We need a plug that shuts the outer end of a drone's arm against rain and carries its electrical socket. Datum is the tube's end face, outward positive; the tube is 30 mm outside and 27.2 mm in the bore.

The motor pod's shoulder lies at +3 mm, with a 21 mm passage through it, inside a 30 mm bore. A foam ring, 2 mm thick when free, must be squeezed to 1.4 mm against that shoulder.

The socket is 15.5 x 8.2 mm with two corners cut on one side, and 16 mm long. It runs from −5 to +11 mm, centred 2 mm above the axis. Its leads, up to 4.2 mm thick, go back into the tube. It must withstand the hand force of plugging and unplugging. A 3 mm screw comes through the tube's wall from below at −18 mm. 180 a year.

A keyed, off-centre pocket inside a stepped round plug would need several set-ups to mill. Powder printing in PA12 makes it in one piece without a tool.

The spigot is 26.9 mm across, which leaves 0.15 mm of glue all round, and reaches 22 mm into the tube. Behind the socket it is only a 1.5 mm skirt, so the leads have room. A 3.4 mm hole in the skirt's underside lets the screw in and sets the plug upright.

A 29.6 mm flange stops on the tube's end. It is 1.6 mm thick, and a 24 mm land stands 1.4 mm above it. The land meets the shoulder, so the foam round it is squeezed to exactly 1.4 mm however hard the pod is pushed on.

The socket's pocket has 0.3 mm of play for potting. Two lips, 1.5 mm thick, stop the socket from being pushed into the arm.

CAD program (CadQuery, mm):

```python
"""Arm bulkhead. Bonded into the tube's end, down to its flange, and clocked by the hole for the 3 mm screw (the peg). The socket is potted in it, against two lips; the pod's shoulder stops on its land.
Drawn with the tube's end face at z = 0, z pointing outward and y up. The sizes ending in _X are places along the arm from the motor's axis, which lies 47 mm outside that face."""

import cadquery as cq

CLEAR = {3: 3.4, 4: 4.5, 5: 5.5}
GASKET_SET = 1.4
TUBE_D = 30
TUBE_WALL = 1.4
SHOULDER_X = -44
POD_PEG_X = -65
BULKHEAD_T, BULKHEAD_L, BULKHEAD_WALL, BULKHEAD_FLANGE, BULKHEAD_LAND, BULKHEAD_LIP = 3, 22, 1.5, 29.6, 24, 1.5  # shuts the tube's end, and carries the arm's socket
TUBE_END_X = SHOULDER_X - BULKHEAD_T
POD_SOCKET_X = -52
POD_SOCKET_Z = 2
XT60_W = 15.5
XT60_H = 8.2


def turned(*profile):
    """A solid of revolution about z from (r, z) corners."""
    return cq.Workplane("XZ").polyline(profile).close().revolve(360, (0, 0, 0), (0, 1, 0))


def keyed_nose(width, height):
    """The section of an XT plug: two corners are cut, so that it fits one way only."""
    return cq.Sketch().rect(width, height).vertices("<X").chamfer(height / 3).reset()


spigot, tip, floor = TUBE_D / 2 - TUBE_WALL - 0.15, -BULKHEAD_L, POD_SOCKET_X - TUBE_END_X
hollow, back, seat = spigot - BULKHEAD_WALL, floor - BULKHEAD_LIP, BULKHEAD_T - GASKET_SET

socket = (
    cq.Workplane("XY", origin=(0, POD_SOCKET_Z, floor))
    .placeSketch(keyed_nose(XT60_W + 0.3, XT60_H + 0.3))
    .extrude(BULKHEAD_T - floor)
)
opening = (
    cq.Workplane("XY", origin=(0, POD_SOCKET_Z, back))
    .placeSketch(cq.Sketch().rect(XT60_W - 2 * BULKHEAD_LIP, XT60_H).vertices().fillet(2).reset())
    .extrude(BULKHEAD_LIP)
)
peg = cq.Workplane("XZ", origin=(0, 0, POD_PEG_X - TUBE_END_X)).circle(CLEAR[3] / 2).extrude(TUBE_D)

bulkhead = (
    turned((0, back), (hollow, back), (hollow, tip), (spigot - 0.5, tip), (spigot, tip + 0.5), (spigot, 0), (BULKHEAD_FLANGE / 2, 0), (BULKHEAD_FLANGE / 2, seat),
           (BULKHEAD_LAND / 2, seat), (BULKHEAD_LAND / 2, BULKHEAD_T), (0, BULKHEAD_T))
    .cut(socket)
    .cut(opening)
    .cut(peg)
)

result = bulkhead
```
